- Fills the narrow triangle at the front left corner of a robot's sloping shoulder.
- Datum: floor under the robot's middle; x rearward, y to the right, z up.
- Corners of the outer face: (-156, -270, 773), (-37, -281, 773) and, at the bottom, (-292, -370, 405).
- Rear long edge: the shoulder's side, 2 mm aluminium, permanently joined.
- Front long edge: the front panel, also 2 mm thick, which runs out to the corner and must come off.
- Above: a column plate with its underside at z 774. Two M5 screw tips reach down to z 773, on a line 20 mm in from the top edge, 52 and 86 mm from its front end.
- The whole shoulder, with this piece joined to it, slides off straight to the rear while the column stands.
- It carries no load but a hand's push, and is seen from close by.
- Indoors. 60 are needed each year.

The side that it joins is aluminium, so I choose 2 mm 5052 as well. The two can be TIG welded and ground to a clean crease. The blank is laser-cut and folded once, and powder coated after welding.

The long edges differ. Toward the side the gap is 0.3 mm, close enough to weld. Toward the front panel the edge is set back 3 mm, for that panel's 2 mm thickness and a gap. The sheets meet at about 101°, so 2.2 mm would leave only 0.23 mm between them, and some 0.08 mm of powder coat on each would cut that to 0.07 mm, less than folding and welding can hold. The 3 mm leaves 1.03 mm bare and about 0.87 mm coated.

The top edge is about 120 mm long and would be free, so a lip folds inward to stiffen it. It is 9 mm wide. The M5 tips begin 17.5 mm in, so even 16 mm would clear them with the shoulder in place. But the top edge runs 5° askew to the way the shoulder slides, so the front inner corner of a 16 mm lip would pass under the rear tip, overlap it by 4.8 mm with no height to spare, and could catch. At 9 mm it passes 1.6 mm outside that tip. So narrow a lip has to be folded over a die opening of 12 mm or less. Its ends are mitred to clear the neighbouring sheets.

A true point at the bottom would be a sharp sliver that burns away in welding. I cut it blunt, about 6 mm wide before the edge gaps. A cut at 9 mm wide would leave a hole below it about 5.5 mm wide and 18 mm tall, in plain view. With the cut at 6 mm, 2.5 mm by 8 mm stays open. That is filled with weld metal over a copper bar and ground, toward the front panel to the line of the long edge, so that the panel keeps its gap.

The part in FreeCAD (millimetres):

```python
"""Left facet."""

import math
import FreeCAD as App
import Part
from FreeCAD import Vector

Y = Vector(0, 1, 0)
HALF_WIDTH = 370
SIDE_X = 292
BELT_Z = 405
COLLAR_Z = 773
FRONT_X, FRONT_Y = -156, 270  # the column's front face
KNEE_X, KNEE_Y = -37, 281  # where its side faces begin
ALU = 2
FACET_LIP = 9  # passes outside the column's screw tips as the shoulder slides off


def rim(corners):
    return list(zip(corners, [*corners[1:], corners[0]]))


def facing(corners):
    return sum((a.cross(b) for a, b in rim(corners)), Vector()).normalize()


def set_back(corners, by):
    """A flat outline with each edge moved inward; by gives one distance for each edge."""
    inward = [facing(corners).cross(b - a).normalize() for a, b in rim(corners)]
    moved = []
    for k, corner in enumerate(corners):
        c = inward[k - 1].dot(inward[k])
        shift = inward[k - 1] * (by[k - 1] - c * by[k]) + inward[k] * (by[k] - c * by[k - 1])
        moved.append(corner + shift * (1 / (1 - c * c)))
    return moved


def flange(a, b, inward, width, mitres=(0, 0)):
    """The corners of a flange on the edge a to b; its ends lean in by the mitre angles."""
    way = (b - a).normalize()
    across = (inward - way * inward.dot(way)).normalize() * width
    first, last = (way * (width * math.tan(math.radians(m))) for m in mitres)
    return [a, b, b + across - last, a + across + first]


def outline(corners):
    return Part.Face(Part.makePolygon([*corners, corners[0]]))


front = Vector(FRONT_X, -FRONT_Y, COLLAR_Z)
knee = Vector(KNEE_X, -KNEE_Y, COLLAR_Z)
toe = Vector(-SIDE_X, -HALF_WIDTH, BELT_Z)
tip = [toe + (p - toe) * 0.05 for p in (front, knee)]  # the point is cut blunt, and the rest filled with weld

# Outer faces of the sheet, up to the sharp corner of the bend
panel = [*tip, knee, front]
lip = flange(front + (knee - front) * 0.03, knee - (knee - front) * 0.02, Y, FACET_LIP, (42, 20))

# The bend has an inner radius of ALU
radius = 2 * ALU
normal = facing(lip)
angle = normal.getAngle(facing(panel))
turn = normal.cross(facing(panel)).normalize()
gap = radius * math.tan(angle / 2)

panel = set_back(panel, [0, 0.3, gap, ALU + 1])
lip = set_back(lip, [gap, 0, 0, 0])

a, b = lip[:2]
section = outline([a, b, b - normal * ALU, a - normal * ALU])
bend = section.revolve(a - normal * radius, turn, math.degrees(angle))
panel_sheet = outline(panel).extrude(facing(panel) * -ALU)
lip_sheet = outline(lip).extrude(normal * -ALU)

result = panel_sheet.multiFuse([bend, lip_sheet]).removeSplitter()
Part.show(result)
```
